A robot's hollow forearm has gears in grease beyond each end, and a drive tube running through. Grease must not fill the forearm.

- Each end of the iron forearm has a bored seat, 144 mm across and 12 deep.
- The tube is 45 mm across and turns at up to 1,125 rpm in the middle of the seat.
- A standard lip seal, 45 x 62 x 8 mm, is to run on it.
- The grease is under no lasting pressure.
- Temperature: 0 to 60 °C.
- No screws can be reached once the arm is built.
- Each robot takes two, so 400 a year.

With no pressure and no screws, a plain disc pressed into the forearm will do. It is turned from a sawn disc of 6061 aluminium.

The rim is 144.1 mm, 0.1 larger than its seat. Aluminium shrinks more than iron, but from 20 °C down to 0 that takes only about 0.035 mm of the fit, and warmth tightens it. A thickness of 12 mm fills the seat.

The lip seal sits in a 62 mm recess, 8 mm deep. Behind it the hole narrows to 50 mm, which leaves a 4 mm thick shoulder for the seal to be pressed against, and 2.5 mm all round the tube.

Rim and recess are finished in one chucking, so the lip runs true to the tube. Chamfers of 0.8 mm lead both the plate and the seal in.

The part in CadQuery (millimetres):

```python
"""Seal plate."""

import cadquery as cq

LEAD_IN = 0.8  # chamfer at the mouth of a seat

TUBE_SEAL = (45, 62, 8)  # bore, outer, width
SEAL_PLATE = (144, 12)

_, seal_outer, seal_width = TUBE_SEAL
diameter, thickness = SEAL_PLATE

seal_plate = (
    cq.Workplane("XY")
    .circle((diameter + 0.1) / 2)
    .extrude(-thickness)
    .cut(cq.Workplane("XY").circle(50 / 2).extrude(-thickness))
    .cut(cq.Workplane("XY").circle(seal_outer / 2).extrude(-seal_width))
)

# chamfer on the corners that stand out
seal_plate = (
    seal_plate.faces("|Z")
    .faces(">Z[-2]")
    .edges(cq.selectors.RadiusNthSelector(0))
    .chamfer(LEAD_IN)
)
seal_plate = seal_plate.faces("<Z or >Z").edges().chamfer(LEAD_IN)

result = seal_plate
```
